A sheet steel housing on a glass lifter protects two vacuum pumps, and its 2 mm side cover comes off for service. At four points the cover needs support from the housing's opposite wall, which is 4 mm steel; from that wall's inner face to the cover's inner face it is 93 mm, and the cover has a 6 mm hole on each support's axis. The supports take a hand's push on the cover and the vibration of site travel, must stay within 10 mm of their axis to clear walls and pumps, and number 600 a year.

Four supports that reach from wall to cover let the cover stay a flat sheet without flanges. Each is a piece of 12 mm round S235 bar, sawn to 93 mm and welded to the 4 mm wall by one end.

The free end is tapped M5, 10 mm deep. An M5 × 10 screw through the 2 mm cover uses 8 mm of that thread, more than one and a half diameters, so it stands frequent opening. The 12 mm bar leaves 3.5 mm of steel round the thread and a ring for the cover to rest on. It also keeps 4 mm inside the permitted radius, which leaves room for the weld. Bar stock needs no turning on its outside.

The part in CadQuery (millimetres):

```python
"""Cover post."""

import cadquery as cq

PITCH = {4: 0.7, 5: 0.8, 6: 1, 8: 1.25, 10: 1.5, 12: 1.75, 16: 2, 20: 2.5, 24: 3}
COLUMN_W = 100
HALF = COLUMN_W / 2
SHEET = 2
WALL, COVER_Y = 4, HALF - 1 - SHEET
POST_D = 12


def tapped(body, d, depth):
    """A blind coarse thread, its core hole three pitches deeper."""
    return (
        body.faces(">Z").workplane(origin=(0, 0, 0))
        .hole(d, depth)
        .faces(">Z").workplane(origin=(0, 0, 0))
        .hole(round(d - PITCH[d], 1), depth + 3 * PITCH[d])
    )


length = HALF - WALL + COVER_Y
part = cq.Workplane("XY").circle(POST_D / 2).extrude(length)

result = tapped(part, 5, 10)
```
